Sixteen joint pins of 40 to 80 mm on a spraying machine must stand still while the bushes turn on them, so each needs a stop that lets it turn by less than 1°. Every pin head is 6 mm thick and has a flat, at least 39 mm long, 2.8 mm outside the shank's radius; the stop sits beside it on a steel boss or bracket, the smallest boss 68 mm across round a 40 mm pin, while on one lever two heads face each other with their flats 30.4 mm apart and two stops lie between them. The pins are 0.2 mm smaller than their bores. The joint's load already grips the pin in its bosses, so only creep and shocks reach the stop; 640 are used a year.

A plain block does this: 30 mm long, 10 mm deep and 6 mm high, sawn from S355 flat bar and welded down. It needs no screw that could shake loose.

- **Length, 30 mm.** Beside a single pin the long face lies 0.2 mm from the flat, and a centred pin turns by 0.2 / 15 = 0.8° before it touches. But the load can push the pin 0.1 mm off centre, away from the block, and 0.3 / 15 = 1.1° is too much. So the block must be welded with the pin in its bore and pushed away from it, over a 0.2 mm feeler: the gap then never exceeds 0.2 mm, nor the turn 0.8°. On the lever the same block fits endways between the two flats, with 0.2 mm at each end. Its far corners are drawn 17 mm off the line through both pins, and there the same push gives 0.3 / 17 = 1.01°, just too much. So both blocks must be welded 1 mm further out, where the flats, which reach 19.5 mm, still meet them: 0.3 / 18 = 0.95°. No block may be sawn shorter than 30 mm, nor longer than 30.4 - 0.2 = 30.2 mm, since the load can also push the two heads together.
- **Depth, 10 mm.** On the smallest boss the middle of the block's back is 20 + 2.8 + 0.2 + 10 = 33 mm from the centre, just inside the 34 mm radius; its corners overhang by about 2 mm.
- **Height, 6 mm.** It is level with the pin's head, so the flat can bear over its full height and nothing stands proud.

Since the flat has the same offset on every pin, one block serves all sizes.

The model, in FreeCAD:

```python
"""Pin keeper."""

import FreeCAD as App
import Part
from FreeCAD import Vector

PIN_HEAD = 6
KEEPER = (10, 30)


def make_pin_keeper():
    """Welded beside a pin's head: the pin stands still, and the bush turns on it."""
    return Part.makeBox(KEEPER[0], KEEPER[1], PIN_HEAD, Vector(0, -KEEPER[1] / 2, 0))


result = make_pin_keeper()
Part.show(result)
```
